In a 1,300 kg transformer, flat tie plates hang between the upper and lower clamps. At the upper front clamp, one pin per plate carries the plate on the inside and a high-voltage insulator on the outside. Design that pin.

- Datum: the clamp's outer face. The clamp is a steel tube 40 mm deep with 5 mm walls and a 20 mm hole through both.
- The tie plate is 6 mm thick, lies against the clamp's inner face and has a 21 mm eye.
- A glass-epoxy strip begins 46 mm from the datum and must not be pressed.
- The insulator's foot, 48 mm across, sits flat on the outer face, centred on the pin. Its M10 stud reaches 13 mm inward.
- Load across the pin, from the plate: 6.4 kN when two diagonal lugs lift the whole unit, plus 2 kN of coil pressure.
- The pin must not work loose under vibration.
- Yearly need: 1,800.

One pin does two jobs, so it is a solid round bar with a blind thread in its outer end. It is turned from S235, which welds to the clamp.

The diameter is 19.8 mm for the 20 mm holes. At the clamp's inner face, 8,400 N on 308 mm² gives 27 MPa of shear. The plate bears on 4.8 mm of full diameter: 8,400 / (19.8 x 4.8) = 88 MPa.

The length is 45.8 mm, which fills the plate's eye but stops 0.2 short of the strip. A 1 mm chamfer leads the tip into the holes.

The outer end has a 2 mm bevel. The weld lies in it and is dressed flush, so the insulator's foot still sits flat.

The M10 thread is 16 mm deep for 13 of stud, and is cut after welding so that heat and spatter can't spoil it. The drilling ends about 24 mm in, so the pin is solid where the inner wall and the plate load it.

CAD program (CadQuery, mm):

```python
"""Tapped tie pin."""

from math import radians, tan
import cadquery as cq

TIE_T = 6
TUBE_W = 40
TIE_PIN_HOLE = 20
TIE_PIN_PLAY = 0.2
TIE_PIN_BEVEL = 2
TIE_PIN_LEAD = 1
TIE_PIN_D, TIE_PIN_L = TIE_PIN_HOLE - TIE_PIN_PLAY, TUBE_W + TIE_T - TIE_PIN_PLAY
STUD_THREAD = 16
STUD_DRILL = 22
TERMINAL_THREAD = 10
TAP_DRILL, DRILL_POINT = {4: 3.3, 5: 4.2, 8: 6.8, 10: 8.5, 12: 10.2}, 140
CHAMFER = 0.5


def blind_thread(thread, tapped_depth, drilled_depth):
    """The room of a tapped hole under z = 0, with its countersink and the drill's point."""
    major, core, mouth = thread / 2, TAP_DRILL[thread] / 2, CHAMFER / 2
    point = drilled_depth + core / tan(radians(DRILL_POINT / 2))
    return (
        cq.Workplane("XZ")
        .polyline([(0, 0), (0, -point), (core, -drilled_depth), (core, -tapped_depth), (major, -tapped_depth), (major, -mouth), (major + mouth, 0)])
        .close()
        .revolve(360, (0, 0, 0), (0, 1, 0))
    )


def make_tie_pin():
    """Passes through both walls of a clamp into a tie plate. It is welded in its bevel and dressed flush with the outer face, z = 0."""
    return (
        cq.Workplane("XY")
        .circle(TIE_PIN_D / 2)
        .extrude(-TIE_PIN_L)
        .faces("<Z").edges().chamfer(TIE_PIN_LEAD)
        .faces(">Z").edges().chamfer(TIE_PIN_BEVEL)
    )


result = make_tie_pin().cut(blind_thread(TERMINAL_THREAD, STUD_THREAD, STUD_DRILL))
```
